The rod end of a robot's balancer swings on a fixed 50 mm pin, and one side of its spherical roller bearing (90 mm outside, 23 mm wide) has to be closed, with grease kept in and coolant and dust kept out. The rod end's 89.96 mm bore runs on for 16.5 mm from the bearing to the rod end's face, and a wall stands 6 mm beyond that face; the piece must carry a 50 × 68 × 8 mm lip seal in line with the pin and keep the bearing's outer ring against its shoulder on the far side. The joint's 52 kN acts square to the pin and doesn't pass through this piece, which feels only a slight sideways push; 1,000 are needed a year.

A plain ring does all of this, so I turn it from C45 in one piece. It is 16.5 mm long: one end rests on the bearing's outer ring and the other lies flush with the rod end, clear of the wall.

The outside is 90.04 mm, a press fit of 0.08 mm in the bore. With so little side push that is enough, and no screws are needed. The first 2 mm taper to 88.4 mm so that the ring starts straight.

A press fit alone can leak along a scratch. A groove 4 mm wide with a floor of 85.2 mm therefore takes a 3 mm O-ring, which the bore squeezes to 2.38 mm, about a fifth. The 68 mm bore goes straight through with a chamfer at each end, so the lip seal can be pressed in. Under the groove 8.6 mm of steel remains.

The model, in OpenSCAD:

```openscad
// Eye cover.

$fn = 360;

LEAD = 0.8;  // lead-in chamfer
PRESS = 0.04;

// (radius, height)
EYE_COVER = [
    [34, LEAD],
    [34 + LEAD, 0],
    [44.2, 0],
    [45 + PRESS / 2, 2],
    [45 + PRESS / 2, 16],
    [44.5, 16.5],
    [34 + LEAD, 16.5],
    [34, 16.5 - LEAD]
];
EYE_COVER_GROOVE = [85.2, 6, 10];  // floor diameter, bottom, top

// The profile of a ring from z0 to z1.
module sleeve(bore, outside, z0, z1) {
    translate([bore / 2, z0])
        square([(outside - bore) / 2, z1 - z0]);
}

rotate_extrude()
    difference() {
        polygon(EYE_COVER);
        sleeve(EYE_COVER_GROOVE[0], 100, EYE_COVER_GROOVE[1], EYE_COVER_GROOVE[2]);
    }
```
